This part spaces the two side panels of a small walking robot and also holds one end of a servo. Two of them carry each servo, and a robot has two servos, so we need 2,400 a year.

The panels are 15.875 mm apart and 3.175 mm thick. A 4-40 x 1/4 in button screw comes through each panel on the part's axis. The servo's case is 22 mm long and sits between two of these parts, whose axes are 28.5 mm apart. Its tab is 1.3 mm thick and 11.24 mm wide, with a 3 mm hole for another 4-40 x 1/4 in screw. The tab's underside must lie 1.9 mm from the part's axis, midway between the panels.

At stall the servo gives 0.17 N m, which is 6 N at each tab. Dry indoor use.

The case leaves 28.5 − 22 = 6.5 mm for the diameter, so 6.35 mm bar fits with 0.075 mm to spare on each side of the case. I turn the part from 6061, tap both ends, then mill a flat and tap across it. It is nickel plated.

The flat lies 1.9 mm from the axis, where the tab must sit. It is 11.5 mm long, so its shoulders centre the 11.24 mm tab with 0.13 mm at each side. Beyond it the ends stay fully round and bear squarely on the panels.

The end screws reach 3.2 mm in, and the threads are 4.2 mm deep. The end holes stop, drill point included, 0.5 mm short of the cross hole. The cross thread runs right through: 5.08 mm of metal for the 5.05 mm of screw left under the tab, so its tip ends just inside the back.

The model, in FreeCAD:

```python
"""Standoff."""

import FreeCAD as App
import Part
from FreeCAD import Vector
from math import radians, tan

UNC4 = 2.845
UNC4_DRILL = 2.25
LEAD_IN = 0.3
BODY_GAP = 15.875
STANDOFF_D = 6.35
STANDOFF_FLAT, STANDOFF_FLAT_W = 1.9, 11.5  # the flat's distance from the axis
STANDOFF_THREAD, STANDOFF_DRILLED = 4.2, 5.3


def drilled(d, depth, thread_d, thread):
    """A blind hole below z = 0 with the drill's point, and the thread in it."""
    point = d / 2 / tan(radians(59))
    hole = Part.makeCylinder(d / 2, depth, Vector(0, 0, -depth))
    tip = Part.makeCone(0, d / 2, point, Vector(0, 0, -depth - point))
    mouth = Part.makeCylinder(thread_d / 2, thread, Vector(0, 0, -thread))
    return hole.multiFuse([tip, mouth]).removeSplitter()


standoff = Part.makeCylinder(STANDOFF_D / 2, BODY_GAP, Vector(0, 0, -BODY_GAP / 2))
standoff = standoff.makeChamfer(LEAD_IN, [e for e in standoff.Edges if isinstance(e.Curve, Part.Circle)])

hole = drilled(UNC4_DRILL, STANDOFF_DRILLED, UNC4, STANDOFF_THREAD)
for angle, z in ((0, BODY_GAP / 2), (180, -BODY_GAP / 2)):
    placement = App.Placement(Vector(0, 0, z), App.Rotation(Vector(1, 0, 0), angle))
    standoff = standoff.cut(hole.transformed(placement.toMatrix()))

flat = Part.makeBox(
    STANDOFF_D / 2, STANDOFF_D, STANDOFF_FLAT_W,
    Vector(STANDOFF_FLAT, -STANDOFF_D / 2, -STANDOFF_FLAT_W / 2),
)
standoff = standoff.cut(flat)

cross_hole = Part.makeCylinder(UNC4 / 2, 2 * STANDOFF_D, Vector(-STANDOFF_D, 0, 0), Vector(1, 0, 0))
standoff = standoff.cut(cross_hole).removeSplitter()

result = standoff
Part.show(result)
```
